We need the lower end plate of a small vane motor, 20,000 a year. It closes the cylinder and carries the main bearing. Datum is the centre of its lower face, z up; angles count from the exhaust side.

- Head bore: 40 H7. A notch in the head at 180°, 2.5 mm wide, takes a 2 x 6 mm spring pin at z 8 that keeps the motor from turning.
- Bearing 6001 (12 x 28 x 8 mm): flush with the lower face, pressed in.
- Cylinder: rests on the upper face at z 11. Its 2 mm pin stands 2.5 mm into this plate, 16.4 mm from the axis at 270°.
- Rotor: 27.9 mm across, runs 0.03 mm above the upper face; a 16 mm collar passes down to the bearing.
- Exhaust: open to the upper face at 0°, 14 to 15.9 mm from the axis.

The bearing pushes up with 250 N. Pressure must not build up behind its seal.

The rotor runs 0.03 mm from this plate, so flatness and a true bearing seat come first. I turn it from C45 bar with rim and pocket in one chucking, and grind the running face. The rim is 39.98 mm, which keeps it close in the 40 mm bore.

The pocket is 27.99 mm for a press fit and 8 mm deep. A relief of 23 mm behind it keeps the plate off the inner ring. The bearing's 250 N goes into the shoulder outside that relief, with 3 mm of plate above. The collar's hole is 16.1 mm, so little air leaks past.

What does leak is vented: a 2.5 mm hole from the relief meets a groove 1.5 mm deep in the running face, which ends at the exhaust. The locating pin slips into a 2.5 mm hole, 3.6 mm deep. The key pin is driven into a 2 mm radial hole.

The model, in FreeCAD:

```python
"""Front plate."""

from math import atan2, cos, degrees, hypot, radians, sin

import FreeCAD as App
import Part
from FreeCAD import Vector

MOTOR_D = 40
STACK_PLAY = 0.02
MOTOR_Z = 65
EDGE = 0.3
STACK_D = MOTOR_D - STACK_PLAY
FRONT_T = 11
FRONT_BEARING = (12, 28, 8, 17.1)
FRONT_SEAT_D = FRONT_BEARING[1] - 0.01
FRONT_RELIEF_D = 23
RELIEF_H = 0.5
FRONT_HOLE = 16.1
BLEED_W, BLEED_H, BLEED_ENDS = 2.5, 1.5, [(10, -40), (15.5, 0)]  # radius, angle: vents the room behind the 6001's seal to the exhaust
DOWEL_D = 2
DOWEL_HOLE = 2.5
DOWEL_Y = -16.4
DOWEL_DEPTH = 3.6
KEY_Z = 73
KEY_HOLE_DEPTH = 5
KEY_HOLE = Vector(-STACK_D / 2, 0, KEY_Z - MOTOR_Z), Vector(1, 0, 0), DOWEL_D, KEY_HOLE_DEPTH


def polar(r, angle):
    return r * cos(radians(angle)), r * sin(radians(angle))


def drilled(at, along, d, depth):
    """A drilled hole; depth runs to the drill's point."""
    point = 0.3 * d
    shank = Part.makeCylinder(d / 2, depth - point, at, along)
    tip = Part.makeCone(d / 2, 0, point, at + along * (depth - point), along)
    return shank.fuse(tip)


width = FRONT_BEARING[2]
part = Part.makeCylinder(STACK_D / 2, FRONT_T)
part = part.makeChamfer(EDGE, [e for e in part.Edges if isinstance(e.Curve, Part.Circle)])
for d, depth in ((FRONT_SEAT_D, width), (FRONT_RELIEF_D, width + RELIEF_H), (FRONT_HOLE, FRONT_T)):
    part = part.cut(Part.makeCylinder(d / 2, depth))
part = part.cut(drilled(Vector(0, DOWEL_Y, FRONT_T), Vector(0, 0, -1), DOWEL_HOLE, DOWEL_DEPTH))
part = part.cut(drilled(*KEY_HOLE))

inner, outer = (polar(*end) for end in BLEED_ENDS)
dx, dy = outer[0] - inner[0], outer[1] - inner[1]
part = part.cut(Part.makeCylinder(BLEED_W / 2, FRONT_T, Vector(*inner, 0)))

length, r = hypot(dx, dy), BLEED_W / 2
outline = Part.Wire([
    Part.LineSegment(Vector(0, -r, 0), Vector(length, -r, 0)).toShape(),
    Part.Arc(Vector(length, -r, 0), Vector(length + r, 0, 0), Vector(length, r, 0)).toShape(),
    Part.LineSegment(Vector(length, r, 0), Vector(0, r, 0)).toShape(),
    Part.Arc(Vector(0, r, 0), Vector(-r, 0, 0), Vector(0, -r, 0)).toShape(),
])
slot = Part.Face(outline).extrude(Vector(0, 0, BLEED_H))
slot.Placement = App.Placement(
    Vector(*inner, FRONT_T - BLEED_H),
    App.Rotation(Vector(0, 0, 1), degrees(atan2(dy, dx))),
)
part = part.cut(slot)

result = part
Part.show(result)
```
